The rear opening of a welded aluminium equipment box needs a frame for its door to close on. The box is 392 × 446 mm inside, with 2 mm walls, and lives outdoors on a robot, so the joint between frame and box must not leak.

Origin in the middle of the opening. The door, 388 × 442 mm, is held by twelve M4 screws: four at x ±187, y ±214; four at x ±62.3, y ±214; four at x ±187, y ±71.3. Each screw meets a press-in standoff, 4 mm long, which needs a 7.1 mm hole. A 3 mm foam gasket lies on the frame and is squeezed to 2 mm.

An equipment panel of 330 × 354 mm has to pass through once the frame is in. There is no load beyond the gasket's push and the screws. Annual need: five.

The frame is a flat seat for the gasket, and it has to be welded to an aluminium box all round. I cut it from 2 mm 5052-H32, a match for the walls in thickness and easy to weld to them.

Its outline is 391.4 × 445.4 mm, with corners of only 0.5 mm. A folded and welded box can come out half a millimetre small, and a frame of the full 392 × 446 mm might then not go in. This one has 0.3 mm of play a side, which TIG with filler wire closes. The opening is 352 × 406 mm with 8 mm corners, and the equipment panel passes with 11 mm to spare at each side.

That leaves a band 19.7 mm wide. The twelve 7.1 mm holes for the standoffs keep about 5.2 mm of metal outside them, which is enough, and 7.5 inside. The gasket has an unbroken strip on the inner side of every screw, which is where the seal counts. The standoffs are open right through, though, so water could still creep along a thread into the box: the screws go in with medium threadlocker, fresh each time the door has been off, to shut that way. The standoffs rise 2 mm above the frame's face and stop the door there, so the foam is always squeezed by a third.

The model, in CadQuery:

```python
"""Door frame."""

import cadquery as cq

BOX_W = 396
BOX_H = 450
BOX_T = 2
BOX_CLEAR = (BOX_W - 2 * BOX_T, BOX_H - 2 * BOX_T)
DOOR_FRAME = 20
FRAME_PLAY = 0.3  # a side: the welded box can come out 0.5 small, and the weld fills the gap
DOOR_STOP = (7.1, 4)


def grid(pitches, middle=(0, 0)):
    return [(middle[0] + sx * pitches[0] / 2, middle[1] + sy * pitches[1] / 2) for sx in (1, -1) for sy in (1, -1)]


DOORWAY = [size - 2 * DOOR_FRAME for size in BOX_CLEAR]
DOOR_PITCH = [size - DOOR_FRAME + 2 for size in BOX_CLEAR]
DOOR_SCREWS = grid(DOOR_PITCH) + grid((DOOR_PITCH[0] / 3, DOOR_PITCH[1])) + grid((DOOR_PITCH[0], DOOR_PITCH[1] / 3))


def door_rim(size, corner, hole, thickness):
    """The door's frame, or its gasket."""
    doorway = cq.Workplane("XY").rect(*DOORWAY).extrude(thickness).edges("|Z").fillet(8)
    return (
        cq.Workplane("XY")
        .rect(*size)
        .extrude(thickness)
        .edges("|Z")
        .fillet(corner)
        .cut(doorway)
        .faces(">Z")
        .workplane(origin=(0, 0, 0))
        .pushPoints(DOOR_SCREWS)
        .hole(hole)
    )


result = door_rim([size - 2 * FRAME_PLAY for size in BOX_CLEAR], 0.5, DOOR_STOP[0], BOX_T)
```
